An exoskeleton glove has a cloth stall on each finger, with small saddles sewn on top that rubber rings pull along the finger. Most of that pull is balanced or taken by other cloth. What remains makes the stall creep over the skin, and your part has to stop that.

It goes inside the stall, under a saddle. The stall's bore there is 21 mm wide and 17 mm high, with 7.5 mm corners, and the finger fills it. The stall is sewn shut along the middle of one side, and only after everything inside is in place. There is room for 12 mm along the finger.

It touches sweaty skin for hours at a time and is washed by hand. We need 300 a year, six to a glove, and have no money for moulds.

The band must grip skin without squeezing it hard, so I use soft silicone sheet, 30 Shore A and 0.5 mm thick. It is laser-cut as a strip and rolled, which needs no mould.

It is 10 mm wide and follows the bore once round, with a 0.2 mm gap at the side. Both ends are caught in the stall's own seam, so it needs no joint of its own.

Its inside is 20 by 16 mm, 60 mm round. The finger measures 63 mm, so it stretches the band by 5%. With a modulus of about 1.1 MPa the tension is 0.05 × 1.1 × 0.5 × 10 = 0.28 N, and the band presses on the finger with 2π × 0.28 = 1.8 N in all. That is meant for creep, not for a ring's full pull; the hold on damp skin is to be tested.

CAD program (build123d, mm):

```python
"""Grip band. Silicone, sewn inside the stall under a saddle; the finger stretches it by a twentieth or more."""

import math
from collections import namedtuple
from build123d import *

KNIT = 1.0  # polyester-elastane power knit, which stretches to twice its length and keeps a heat-set shape
THIN = 0.5  # thickness of the silicone sheet
SEAM = 0.2  # side seams are whipped edge to edge, with a bite of 3
Size = namedtuple("Size", "width height corner")
FINGER = Size(25, 21, 9.5)
Stall = namedtuple("Stall", "before band strip posts")
LONG = Stall(21, 10, 36, (-11, 14, 13))


def run_line(runs, thick, start=(0, 0), heading=180):
    """The middle of the strip's thickness on the YZ plane. A positive angle turns it to the left."""
    at, edges = Vector(0, *start), []
    toward = lambda angle: Vector(0, math.cos(math.radians(angle)), math.sin(math.radians(angle)))
    for run in runs:
        if isinstance(run, tuple):
            radius, angle = run[0] + thick / 2, run[1]
            side = math.copysign(90, angle)
            centre = at + toward(heading + side) * radius
            edges.append(Edge.make_three_point_arc(*(centre + toward(heading - side + angle * k / 2) * radius for k in range(3))))
            heading += angle
        else:
            edges.append(Edge.make_line(at, at + toward(heading) * run))
        at = edges[-1] @ 1
    return edges


def sleeve_line(size, thick=KNIT):
    """Once round a sleeve, from the seam on its side."""
    flat, side, bend = size.width - 2 * size.corner, size.height - 2 * size.corner, (size.corner - thick, 90)
    return run_line([(side - SEAM) / 2, bend, flat, bend, side, bend, flat, bend, (side - SEAM) / 2], thick, ((size.width - thick) / 2, SEAM / 2), 90)


def ribbon(line, thick):
    """The section of a strip that follows such a line."""
    sides = []
    for way in (thick / 2, -thick / 2):
        beside = lambda edge, t: edge @ t + Vector(1, 0, 0).cross(edge % t) * way
        sides.append([Edge.make_line(beside(e, 0), beside(e, 1)) if e.geom_type == GeomType.LINE else Edge.make_three_point_arc(*(beside(e, k / 2) for k in range(3))) for e in line])
    ends = [Edge.make_line(sides[0][k] @ t, sides[1][k] @ t) for k, t in ((0, 0), (-1, 1))]
    return Face(Wire([*sides[0], *sides[1], *ends]))


def lapped(size, laps=1):
    """The section inside so many laps."""
    return Size(size.width - 2 * laps * KNIT, size.height - 2 * laps * KNIT, size.corner - laps * KNIT)


size = FINGER
stall = LONG
size = lapped(size, 2)
length = stall.band
thick = THIN

with BuildPart() as part:
    extrude(ribbon(sleeve_line(size, thick), thick), length, dir=(-1, 0, 0))

result = part.part
```
